Treats fall from a bowl in the middle of a robot and must come out under its nose. Datum: the middle of the outlet; distances are rearward and up.

- The bowl's flat underside is 53 mm up. Its drop hole, a wedge 13 to 24.5 mm wide, runs from 33 to 56 mm rearward and is widest in front. A wall 1.3 mm thick round the hole reaches down to 47 mm up.
- Beside the hole, 21.5 mm to either side, are bosses for 2.6 mm screws at 53 mm and 2.6 mm pegs at 43 mm rearward, all pointing straight down. The bosses, too, end 47 mm up.
- The shell's outlet is 32.6 mm wide near its lip and widens upward. The lip ends 5 mm below the datum, and this part must stay inside it.
- The bowl and this part are lowered into the shell together.
- Kibble up to 12 mm must slide through by its weight alone. Food-safe.
- Yearly need: 50,000.

A straight line from the drop hole's middle to the outlet slopes at 46.5°, steep enough for dry kibble to slide, so the chute is a straight tube without a bend to catch it. Its outside is 32 x 18 mm at the outlet, with rounded corners and 1.2 mm walls, leaving at least 15 mm clear for 12 mm pieces.

The tube widens upward by 1° a side. This is the draft for moulding along its own axis, and it makes the top large enough to take in the whole drop hole. PP gives a smooth, washable surface.

A level flange, 51 x 32 mm, is screwed up against the bosses and the wall round the drop hole. Alone it would not close at the sides: its opening is up to 32 mm wide, the wall's outside only 15 to 27 mm. That would leave a gap up to 6 mm wide and 6 mm high on each side, through which crumbs could reach the electronics. So a guard, 1 to 1.8 mm thick, stands on the flange round the sides and back of the opening, and its sides end 0.3 mm under the bowl. It slants with the tube and narrows upward on its outside, so that it leaves the mould along the same axis. Two small ways past it remain. In front it stops beside the hole's wall, with a slit 0.3 mm wide at the foot and 1.4 mm at the top, which lets fine crumbs through. At the back it is only 4 mm high, to clear a lead that hangs behind it, and the bowl is hollow above, so a crumb that hops over it can still get in. The flange's holes are slots, since they are moulded along the slanting axis while screws and pegs pass straight through. The lower end is cut to follow the shell's lip and stays 0.3 mm inside it. No slides are needed.

The part in CadQuery (millimetres):

```python
"""Chute. Along z from the middle of the outlet, so that z slants up and rearward.

The constants are the robot's: y rearward from the wheels' axle, z up from the floor; the outlet's middle is at y -56, z 15.
The skid is the shell's lip round the outlet.
"""

import math
import cadquery as cq

DRAFT = 1.0
GAP = 0.3
CLEAR_D = 2.9
BOWL_WALL = 1.8
BOWL_FLOOR_Z, BOWL_FOOT_Z = 70, 62
OUTLET_Y, OUTLET_Z, OUTLET_W, OUTLET_H, OUTLET_R = -56, 15, 32, 18, 7.5
HOOD_Z = 17.5
SKID_Z, SKID_Y, SKID_RAKE = 10, -52, 36
CHUTE_SLOPE, CHUTE_WALL = 46.5, 1.2
GUARD_OUT, GUARD_X, GUARD_END = 3.2, 13.1, 80  # the crumb guard's outside, its front edges and its end along the tube
CHUTE_SCREW_X, CHUTE_SCREW_Y, CHUTE_PEG_Y = 21.5, -3, -13
SIDES = (-1, 1)
ROOM = 300  # wider than the whole part


def sin(degrees):
    return math.sin(math.radians(degrees))


def cos(degrees):
    return math.cos(math.radians(degrees))


def tan(degrees):
    return math.tan(math.radians(degrees))


CHUTE = cq.Location((0, OUTLET_Y, OUTLET_Z), (CHUTE_SLOPE - 90, 0, 0))


def both(points):
    return [(side * x, y) for x, y in points for side in SIDES]


CHUTE_SCREWS, CHUTE_PEGS = both([(CHUTE_SCREW_X, CHUTE_SCREW_Y)]), both([(CHUTE_SCREW_X, CHUTE_PEG_Y)])


def outlet_y(z):
    """Where the chute's axis passes a height."""
    return OUTLET_Y + (z - OUTLET_Z) / tan(CHUTE_SLOPE)


def chute_level(z):
    """A level plane, as the chute sees it."""
    return cq.Plane(CHUTE.inverse * cq.Location((0, 0, z)))


def chute_tube(inset=0.0, draft=DRAFT):
    ends = []
    for z in (-15, 90):
        more = z * tan(draft) - inset
        end = cq.Sketch().rect(OUTLET_W + 2 * more, OUTLET_H + 2 * more).vertices().fillet(OUTLET_R + more)
        ends.append(end.moved(cq.Location((0, 0, z))))
    return cq.Workplane("XY").placeSketch(*ends).loft(ruled=True)


def chute_mouth():
    """What is cut from the tube's end, so that it lies just inside the skid."""
    z = SKID_Z + GAP
    bend = 8 * tan(SKID_RAKE / 2)  # from the skid's corner to the ends of its rounding
    mouth = (
        cq.Workplane("YZ")
        .workplane(offset=-OUTLET_W)
        .moveTo(0, z)
        .lineTo(SKID_Y + bend, z)
        .tangentArcPoint((SKID_Y - bend * cos(SKID_RAKE), z + bend * sin(SKID_RAKE)), relative=False)
        .lineTo(SKID_Y - (HOOD_Z - z) / tan(SKID_RAKE), HOOD_Z)
        .lineTo(SKID_Y - 30, HOOD_Z)
        .lineTo(SKID_Y - 30, -20)
        .lineTo(0, -20)
        .close()
        .extrude(2 * OUTLET_W)
    )
    return cq.Workplane(obj=mouth.val().moved(CHUTE.inverse))


def crumb_guard():
    """A wall on the flange, round the sides and back of its opening. Its outside narrows upward, as the mould opens that way above the flange."""
    front = GUARD_X + 90 * tan(DRAFT)
    bottom, top = BOWL_FOOT_Z - 0.5, BOWL_FLOOR_Z - BOWL_WALL - GAP
    # Open in front, where the wall round the drop hole stands
    opening = (
        cq.Workplane("XZ")
        .polyline([(-GUARD_X, 0), (GUARD_X, 0), (front, 90), (-front, 90)])
        .close()
        .extrude(30)
    )
    return (
        chute_tube(-GUARD_OUT, -DRAFT)
        .intersect(cq.Workplane(chute_level(bottom)).rect(ROOM, ROOM).extrude(top - bottom))
        .intersect(cq.Workplane("XY").workplane(offset=GUARD_END).rect(ROOM, ROOM).extrude(-ROOM))  # clear of the lead behind it
        .cut(chute_tube(CHUTE_WALL / 2))
        .cut(opening)
    )


def extrude_down(outlines, length):
    """Closed outlines, extruded along the chute rather than along their plane's normal."""
    solids = [cq.Solid.extrudeLinear(wire, [], cq.Vector(0, 0, -length)) for wire in outlines.vals()]
    return cq.Workplane(obj=cq.Compound.makeCompound(solids))


inlet, run = chute_level(BOWL_FOOT_Z), BOWL_WALL / sin(CHUTE_SLOPE)

flange = (
    cq.Workplane(inlet)
    .center(0, outlet_y(BOWL_FOOT_Z) + 1)
    .rect(2 * CHUTE_SCREW_X + 8 - 2 * 4, 32 - 2 * 4)
    .offset2D(4)
)
slots = (
    cq.Workplane(inlet)
    .pushPoints([(x, y + BOWL_WALL / tan(CHUTE_SLOPE) / 2) for x, y in CHUTE_SCREWS + CHUTE_PEGS])
    .slot2D(BOWL_WALL / tan(CHUTE_SLOPE) + CLEAR_D - 0.1, CLEAR_D - 0.1, 90)
)

result = (
    chute_tube()
    .intersect(cq.Workplane(inlet).rect(ROOM, ROOM).extrude(-ROOM))
    .cut(chute_mouth())
    .union(extrude_down(flange, run))
    .cut(chute_tube(CHUTE_WALL))
    .union(crumb_guard())
    .cut(extrude_down(slots, run))
)
```
